A drone's flight controller, 42 × 72 × 18 mm and 65 g, is fixed by double-sided tape and must be kept from the rotors' vibration. It rides on four silicone damper balls at (±27, ±42) from its centre, each with a groove for a 2 mm plate with a 6 mm hole, 10 mm above the deck. Posts of 6 mm diameter rise past it at x = ±41, y = 22 and 72, and nothing may touch them as it sways. Sixty are built a year, for use under a rain hood.

The dampers ask for a 2 mm plate with 6 mm holes, so what remains is the material and the outline. Phenolic laminate is light, flat and insulating, which suits a box of electronics taped straight to it. It needs only routing, with no bends and no threads.

I make it 70 × 100 mm. At that width the edge stays 3 mm from the posts, which is room to sway. The length leaves 5 mm of plate beyond each damper hole, so a ball can be pulled through without breaking the edge.

The middle stays whole, because the tape holds best on an unbroken face. The corners are rounded to 8 mm.

CAD program (build123d, mm):

```python
"""Controller tray."""

from build123d import *

def four(x, y):
    return [(x, y), (-x, y), (-x, -y), (x, -y)]


DAMPER_HOLE = 6
SMALL_PLATE_T = 2
FC_TRAY = (70, 100)
FC_DAMPERS = four(27, 42)
CUT = Mode.SUBTRACT


def plate(face, thickness):
    with BuildPart() as part:
        extrude(face, amount=thickness, dir=(0, 0, 1))
    return part.part


def holes(points, d):
    with Locations(points):
        Circle(d / 2, mode=CUT)


with BuildSketch() as sketch:
    RectangleRounded(*FC_TRAY, 8)
    holes(FC_DAMPERS, DAMPER_HOLE)

result = plate(sketch.sketch, SMALL_PLATE_T)
```
